The driven axle of a solar toy car gets its turning from a rubber band. This is the pulley on that axle. The datum is the inboard face of the rail on the far side.

- Band: 1.5 mm square, soft rubber, pulling 0.4 N a strand. It comes from a pulley of 5.5 mm pitch diameter, and the ratio is 4:1.
- The groove's middle lies 18.5 mm from the datum with the axle centred. The axle has 0.6 mm of end play each way.
- A pupil must set that place without measuring, by pushing the axle through the pulley toward the datum.
- Axle: plain 2.0 mm wire. Torque: 6.2 mN m with the car held.
- The axle must come out again when pulled by a wheel that grips it with 53 N.
- The axle's centre is 22 mm above the floor.
- 20,000 a year.

Four times 5.5 gives a 22 mm pitch diameter, so the band's inside sits at 20.5 and the pulley is 24 mm across and 4 mm wide. The groove is a 40 degree V. It pinches the band's inner edges and stays 0.7 mm clear below, so the band wedges.

The hub does the measuring. It reaches 17.9 mm from the groove's middle, which is 18.5 less the end play. The pupil holds it against the rail while the axle goes through.

It is moulded in PP, with two slides for the groove. One side is cored out to a 1.6 mm web. The 2.2 mm bore has three ribs at the pulley end only. They hold 3 x 3.7 x 2.4 N = 27 N, or 27 mN m on a 1 mm radius. That is four times the torque, and half of what the wheel holds.

CAD program (FreeCAD, mm):

```python
"""Axle pulley. About z, with its groove at z = 0. The face toward -z is dished a little.

The other is cored out, and carries a long hub toward the far rail. That rail's face, the datum, is at z = 18.5 with the axle centred."""

import math
import FreeCAD as App
import Part
from FreeCAD import Vector

DRAFT = 0.5  # degrees, on the hub and its bore
LEAD_IN = 0.3
ROOT_R = 0.5  # in the mouldings' inside corners
PRESS_D, RELIEF_D, GRIP_W, GRIP_RIBS = 1.9, 2.2, 0.3, 3
BIG_GRIP_LEN = 4  # 27 N, and four times the stalled torque
RAIL_GAP = 40  # between the upright flanges
HUB_DRAFT = 3
END_PLAY = 1.2  # of the axle in all, 0.6 each way
GROOVE_ANGLE, GROOVE_FLOOR, GROOVE_CLEAR, GROOVE_R = 40, 0.8, 0.7, 0.2  # the band rides clear of the floor
PULLEY_W, PULLEY_HUB_D = 4, 4.6
BIG_D, BIG_SEAT_D = 24, 20.5  # the seat is where the band's inside lies
BIG_RIM_D, BIG_WEB, BIG_DISH = 18, 1.6, 0.4
BIG_CORE_D = 17
BELT_Y = 1.5
BIG_HUB_END = (RAIL_GAP - END_PLAY) / 2 - BELT_Y  # from the groove; with the axle centred, half the end play is left to the far rail
ORIGIN, AXIS = Vector(0, 0, 0), Vector(0, 0, 1)


def lean(height, degrees):
    """How far a drafted wall leans over its height."""
    return height * math.tan(math.radians(degrees))


def turned(points, rounded, radius):
    """Solid of revolution about z from (r, z) points, with the corners in rounded filleted."""
    corners = [Vector(r, 0, z) for r, z in points]
    bends = []  # start, middle and end of each corner
    for i, corner in enumerate(corners):
        if points[i] not in rounded:
            bends.append((corner, corner, corner))
            continue
        back = (corners[i - 1] - corner).normalize()
        ahead = (corners[(i + 1) % len(corners)] - corner).normalize()
        half = back.getAngle(ahead) / 2
        reach = radius / math.tan(half)
        middle = corner + (back + ahead).normalize() * (radius / math.sin(half) - radius)
        bends.append((corner + back * reach, middle, corner + ahead * reach))
    edges = []
    for i, (start, middle, end) in enumerate(bends):
        edges.append(Part.LineSegment(bends[i - 1][2], start).toShape())
        if points[i] in rounded:
            edges.append(Part.Arc(start, middle, end).toShape())
    return Part.Face(Part.Wire(edges)).revolve(ORIGIN, AXIS, 360)


def ribbed_bore(depth, grip_len, ribs=GRIP_RIBS):
    """The room for a 2 mm shaft, from its mouth at z = 0. The ribs begin at the mouth, with a lead-in."""
    bore = Part.makeCylinder(RELIEF_D / 2, depth)
    w = GRIP_W / 2
    tip = math.sqrt((PRESS_D / 2) ** 2 - w ** 2)
    sides = Part.makePolygon([Vector(tip, w, 0), Vector(RELIEF_D, w, 0), Vector(RELIEF_D, -w, 0), Vector(tip, -w, 0)])
    arc = Part.Arc(Vector(tip, -w, 0), Vector(PRESS_D / 2, 0, 0), Vector(tip, w, 0)).toShape()
    rib = Part.Face(Part.Wire(sides.Edges + [arc])).extrude(Vector(0, 0, grip_len))
    for i in range(ribs):
        bore = bore.cut(rib.rotated(ORIGIN, AXIS, i * 360 / ribs))
    return bore.fuse(Part.makeCone(PRESS_D / 2 + LEAD_IN, PRESS_D / 2, LEAD_IN)).removeSplitter()


def groove_floor_d(seat_d):
    return seat_d - 2 * GROOVE_CLEAR


def groove(outer_d, seat_d):
    """Ring that cuts a V groove about z = 0. Its flanks pinch the band's inner edges by 0.1 each."""
    floor_r = groove_floor_d(seat_d) / 2
    mouth = GROOVE_FLOOR / 2 + lean(outer_d / 2 - floor_r, GROOVE_ANGLE / 2)
    points = [(floor_r, -GROOVE_FLOOR / 2), (outer_d / 2, -mouth), (outer_d / 2, mouth), (floor_r, GROOVE_FLOOR / 2)]
    return turned(points, [p for p in points if p[0] == floor_r], GROOVE_R)


face, web = -PULLEY_W / 2, -PULLEY_W / 2 + BIG_DISH
hub_r, rim_r, core_r = PULLEY_HUB_D / 2, BIG_RIM_D / 2, BIG_CORE_D / 2
points = [(0, face), (hub_r - BIG_DISH, face), (hub_r, web), (rim_r - BIG_DISH, web), (rim_r, face), (BIG_D / 2, face),
          (BIG_D / 2, -face), (core_r, -face), (core_r - lean(PULLEY_W, HUB_DRAFT), web + BIG_WEB), (hub_r, web + BIG_WEB),
          (hub_r - lean(BIG_HUB_END, DRAFT), BIG_HUB_END), (0, BIG_HUB_END)]
pulley = turned(points, [p for p in points if web <= p[1] <= web + BIG_WEB], ROOT_R)
pulley = pulley.cut(groove(BIG_D, BIG_SEAT_D))
pulley = pulley.cut(ribbed_bore(BIG_HUB_END - face, BIG_GRIP_LEN).translated(Vector(0, 0, face)))
# Past the ribs the bore opens by its draft
drafted = BIG_HUB_END - PULLEY_W
pulley = pulley.cut(Part.makeCone(RELIEF_D / 2, RELIEF_D / 2 + lean(drafted, DRAFT), drafted, Vector(0, 0, PULLEY_W)))

result = pulley.removeSplitter()
Part.show(result)
```
